Keep the lower bearing of a vertical drive shaft in its housing. Heights count downward from the bearing's lower face, which is flush with the floor of a recess.

- Bearing: 28 mm outside; the inner ring, 17.1 mm across, turns and must stay free
- Recess: 48 mm across, with four M3 threads on a 38 mm circle
- A coupling hub, 30 mm across, is already on the shaft when the retainer is screwed on; it starts 2.7 mm down and turns at up to 2,222 rpm
- A motor mount closes the recess 7.2 mm down
- Load: the shaft's weight and the pull when the coupling is unplugged
- One per machine, 1,200 a year

Only 2.7 mm separates bearing and hub, so this is a flat ring. At 1.9 mm thick it leaves 0.8 mm to the turning hub.

The 24 mm bore overlaps the bearing's outer ring by 2 mm all round and stays 3.4 mm clear of the inner ring. The 46 mm outside drops into the recess with 1 mm to spare.

The hub cannot pass the bore, so the ring goes onto the shaft before it and is screwed up afterwards. That works because M3 heads on the 38 mm circle begin 16.2 mm from the axis, just outside the hub's 15 mm. The heads end 4.9 mm down, clear of the motor mount.

Loads are light and the outline is flat, so laser cutting from 304 sheet finishes the part apart from tumbling. Stainless needs no coating, which would add thickness in a tight gap.

The model, in build123d:

```python
"""Bearing retainer."""

import math
from build123d import *

RETAINER_D, RETAINER_BORE, RETAINER_T, RETAINER_PCD = 46, 24, 1.9, 38
SCREWS = {3: (0.5, 3.4, 5.5, 2.5), 4: (0.7, 4.5, 7, 3), 5: (0.8, 5.5, 8.5, 4), 6: (1, 6.6, 10, 5)}
CLEAR = {d: row[1] for d, row in SCREWS.items()}


def ring(d, count, start=0):
    return [(d / 2 * math.cos(a), d / 2 * math.sin(a)) for a in (math.radians(start + 360 * k / count) for k in range(count))]


RETAINER_SCREWS = ring(RETAINER_PCD, 4, 45)

with BuildPart() as retainer:
    with BuildSketch():
        Circle(RETAINER_D / 2)
        Circle(RETAINER_BORE / 2, mode=Mode.SUBTRACT)
        with Locations(*RETAINER_SCREWS):
            Circle(CLEAR[3] / 2, mode=Mode.SUBTRACT)
    extrude(amount=RETAINER_T)

result = retainer.part
```
